A floor robot trails a flat dust mop. This part joins the mop's plate to the lifting bracket, keeps the plate straight, and helps to press it down.

Datum: x along the robot's width from the middle, y rearward from the screw line, z from the floor, in mm.
- Lifting bracket: its underside lies at z 64, 26 deep, with 4.5 holes at x ±20 and ±90. Between x -59 and -26 its lugs and their pin hang down in front to z 43, and reach back to y -20.
- Mop plate: its top is at z 8, 510 wide, with countersunk M3 holes at x ±70 and ±200.
- Mop, plate, bracket and this part press on the floor by weight alone; about 20 N in all is wanted.
- A knock at either end: 100 N rearward.
- Room: y -27 (the robot's skirt) to 79, and no longer than the plate.
- In view, damp, touched by hands.
- 1,500 a year.

Weight is wanted here, and so is stiffness, so a thick-walled hollow section beats a thin folded channel. The section is 56 mm high and about 805 mm² in area. At 472 mm long it weighs 805 x 472 x 2.7e-6 = 1.0 kg, half of the load asked for.

Top and bottom walls are 6 mm, which gives the M4 and M3 screws threads in the wall itself, without nuts inside a closed tube. A 100 N knock at the end acts 146 mm outside the last bracket screw; 14.6 N·m on about 4,800 mm³ is 3 MPa.

Aluminium 6063 is extruded, so the foot that leans forward, the grooves and the hollow cost nothing per piece. Each beam is sawn off, drilled and tapped in a jig, and powder coated, since it is seen. The open ends are left for caps. The die rounds the section's outer corners by 0.5 mm, since hands touch them and powder coat would run thin on sharp ones.

CAD program (build123d, mm):

```python
"""Mop beam. Here y counts from the robot's middle, and the screw line lies at y 262."""

import math
from build123d import *

BEAM_HALF, BEAM_YS, BEAM_ZS, BEAM_STEP, BEAM_WALL = 236, (247, 277), (8, 64), 27, 6
BEAM_ROUND = 0.5  # radius of the outline's corners, for hands and powder coat
BEAM_Y = sum(BEAM_YS) / 2
BEAM_SCREWS = (-90, -20, 20, 90)
MOP_SCREWS = (-200, -70, 70, 200)
X, Y, Z = Vector(1, 0, 0), Vector(0, 1, 0), Vector(0, 0, 1)
ADD = Mode.ADD
CUT = Mode.SUBTRACT


def across(axis, at):
    """The sketch plane square to an axis: its coordinates are (y, z), (x, z) or (x, y)."""
    return {"x": Plane.YZ.offset(at), "y": Plane.XZ.offset(-at), "z": Plane.XY.offset(at)}[axis]


def outline(corners):
    """A face through corners (u, v) or (u, v, radius)."""
    points, runs = [Vector(c[0], c[1]) for c in corners], []
    for k, (corner, p) in enumerate(zip(corners, points)):
        if len(corner) < 3 or not corner[2]:
            runs.append([p])
            continue
        a, b = (points[k - 1] - p).normalized(), (points[(k + 1) % len(points)] - p).normalized()
        half, r = math.acos(a.dot(b)) / 2, corner[2]
        runs.append([p + a * (r / math.tan(half)), p + (a + b).normalized() * (r / math.sin(half) - r), p + b * (r / math.tan(half))])
    edges = []
    for run, after in zip(runs, runs[1:] + runs[:1]):
        if len(run) == 3:
            edges.append(Edge.make_three_point_arc(*run))
        if (after[0] - run[-1]).length > 1e-6:
            edges.append(Edge.make_line(run[-1], after[0]))
    face = Face(Wire(edges))
    return face if face.normal_at().Z > 0 else -face


def oblong(us, vs, r=0):
    """The corners of a rectangle, rounded by r."""
    return [(us[0], vs[0], r), (us[1], vs[0], r), (us[1], vs[1], r), (us[0], vs[1], r)]


def prism(axis, corners, span, mode=ADD):
    """Sketches an outline square to an axis, and extrudes it over a span of that axis."""
    with BuildSketch(across(axis, span[0])) as sketch:
        add(outline(corners))
    extrude(sketch.sketch, amount=abs(span[1] - span[0]), dir={"x": X, "y": Y, "z": Z}[axis] * (span[1] - span[0]), mode=mode)


def rods(d, starts, way, length, mode=ADD):
    """Round bosses or pins from each start along a way."""
    with Locations(*[Plane(start, z_dir=way) for start in starts]):
        Cylinder(d / 2, length, align=(Align.CENTER, Align.CENTER, Align.MIN), mode=mode)


def holes(d, starts, way, depth):
    rods(d, starts, way, depth, CUT)


def beam_section():
    (a, b), (low, top), step = BEAM_YS, BEAM_ZS, BEAM_STEP
    corners = [(a - 5, low), (b, low), (b, step), (b - 2, step), (b - 2, step + 2), (b, step + 2), (b, 38), (b - 5, 38), (b - 5, 50), (b, 50), (b, top), (a, top), (a, step + 2), (a + 1, step + 1), (a, step)]
    return [(*corner, BEAM_ROUND) for corner in corners]


def beam_hollow():
    (a, b), (low, top) = BEAM_YS, BEAM_ZS
    return oblong((a + 3, b - 7.5), (low + BEAM_WALL, top - BEAM_WALL))


with BuildPart() as p:
    prism("x", beam_section(), (-BEAM_HALF, BEAM_HALF))
    prism("x", beam_hollow(), (-BEAM_HALF, BEAM_HALF), CUT)
    holes(4, [(x, BEAM_Y, BEAM_ZS[1]) for x in BEAM_SCREWS], -Z, BEAM_WALL)
    holes(3, [(x, BEAM_Y, BEAM_ZS[0]) for x in MOP_SCREWS], Z, BEAM_WALL)

result = p.part
```
